Please design the main cover of our shop robot's base: the front, the right side and round to the rear door. Datum is the floor, midway between the wheels.

Below it, a light strip ends at 276 mm height. Its outline is 302 mm ahead, 272 behind and 252 to each side, with corners of R45 in front and R105 behind, and each face bulges by 12 mm. Above, the lid starts at 637 mm, where the outline is about 257 ahead and 220 to each side. On the left, the tower's side stands 129 mm ahead of the axle. At the rear, the door's edge is 139 mm right of centre. The door and a corner panel carry on the same surface. Seams are about 2 mm, but only 0.5 mm above the light strip.

A depth sensor looks forward at 630 mm height through two 9 mm lenses, 22 mm apart. Two lid screws with 7.6 mm heads, 54 mm either side at 631 mm, must be reached from in front. Trolleys will brush it. 150 a year.

The faces are crowned and the corners round, so flat sheet won't do, and 150 a year doesn't pay for a mould of this size. I vacuum-form ABS to an average wall of 3 mm. Over a ring this deep, with its closed top and a 60 mm margin to the clamps, about 0.43 m² of sheet stretches to 1.0 m², so the sheet starts about 7 mm thick; 3 mm sheet would end near 1.3 mm. The faces lean inward by 5 to 7° on average, so the part leaves the tool without added draft.

The tool is a whole ring, because the door and corner panel continue the surface and can be formed on it too. The router then trims the ring to 276.5 and 635 mm height and cuts away the tower's side and the rear up to the door.

The sensor and the lid screws share one opening: a shallow arc in the top edge, about 317 mm across and down to 623 mm at the middle. It passes about 2 mm below the lenses and nearly 3 mm below the screw heads. Being open at the top, it is a simple edge cut and leaves no thin bridge under the lid.

The part in build123d (millimetres):

```python
"""Body shell."""

import functools
from build123d import *

FORE = (1, 0, 0)
WALL = 3
SEAM = 2
CROWN = 12  # each face bulges so far between its corners
BODY_ROWS = [(255, 303, -273, 253, 45, 105), (620, 260, -232, 222, 48, 92), (960, 198, -176, 179, 55, 80)]
DOME_R, DOME_X, DOME_TOP, LID_EDGE_R = 1000, 210, 938, 45
WAIST_Z = 266
LINE_H = 10
BODY_BOTTOM, LID_SEAM = WAIST_Z + LINE_H + 0.5, 636
DOOR_HALF, TOWER_GAP_HALF = 140, 130.5
SMILE_HALF = 165
SMILE_DROP = 13
HEIGHT = 1900


def plan(row, inset=0):
    """The base's outline at one height: four crowned faces with round corners."""
    z, front, rear, half, front_r, rear_r = row
    front, rear, half = front - inset, rear + inset, half - inset
    corners = [(front - CROWN, CROWN - half), (front - CROWN, half - CROWN), (rear + CROWN, half - CROWN), (rear + CROWN, CROWN - half)]
    crowns = [(front, 0), ((front + rear) / 2, half), (rear, 0), ((front + rear) / 2, -half)]
    with BuildSketch(Plane.XY.offset(z)) as outline:
        with BuildLine():
            for start, crown, end in zip(corners, crowns, corners[1:] + corners[:1]):
                ThreePointArc(start, crown, end)
        make_face()
        fillet([v for v in outline.vertices() if v.X > 0], front_r - inset)
        fillet([v for v in outline.vertices() if v.X < 0], rear_r - inset)
    return outline.sketch


@functools.cache
def base_body(inset=0):
    with BuildPart() as part:
        loft([plan(row, inset) for row in BODY_ROWS])
        with Locations((DOME_X, 0, DOME_TOP - DOME_R)):
            Sphere(DOME_R - inset, rotation=(90, 0, -90), mode=Mode.INTERSECT)
        fillet(part.faces().filter_by(GeomType.SPHERE)[0].edges(), LID_EDGE_R - inset)
    return part.part


def slab(xs, ys, zs, mode=Mode.ADD):
    with Locations((sum(xs) / 2, sum(ys) / 2, sum(zs) / 2)):
        Box(*(abs(b - a) for a, b in (xs, ys, zs)), mode=mode)


SMILE = [(-SMILE_HALF, LID_SEAM), (0, LID_SEAM - SMILE_DROP), (SMILE_HALF, LID_SEAM)]


@functools.cache
def base_skin():
    with BuildPart() as part:
        add(base_body())
        add(base_body(WALL), mode=Mode.SUBTRACT)
    return part.part


@functools.cache
def body_ring():
    with BuildPart() as part:
        add(base_skin())
        slab((-400, 400), (-400, 400), (BODY_BOTTOM, LID_SEAM - SEAM / 2), Mode.INTERSECT)
    return part.part


with BuildPart() as part:
    add(body_ring())
    slab((-400, TOWER_GAP_HALF), (-DOOR_HALF - SEAM / 2, 400), (0, HEIGHT), Mode.SUBTRACT)
    with BuildSketch(Plane.YZ):
        with BuildLine():
            ThreePointArc(*SMILE)
            Line(SMILE[0], SMILE[2])
        make_face()
    extrude(amount=400, dir=FORE, mode=Mode.SUBTRACT)

result = part.part
```
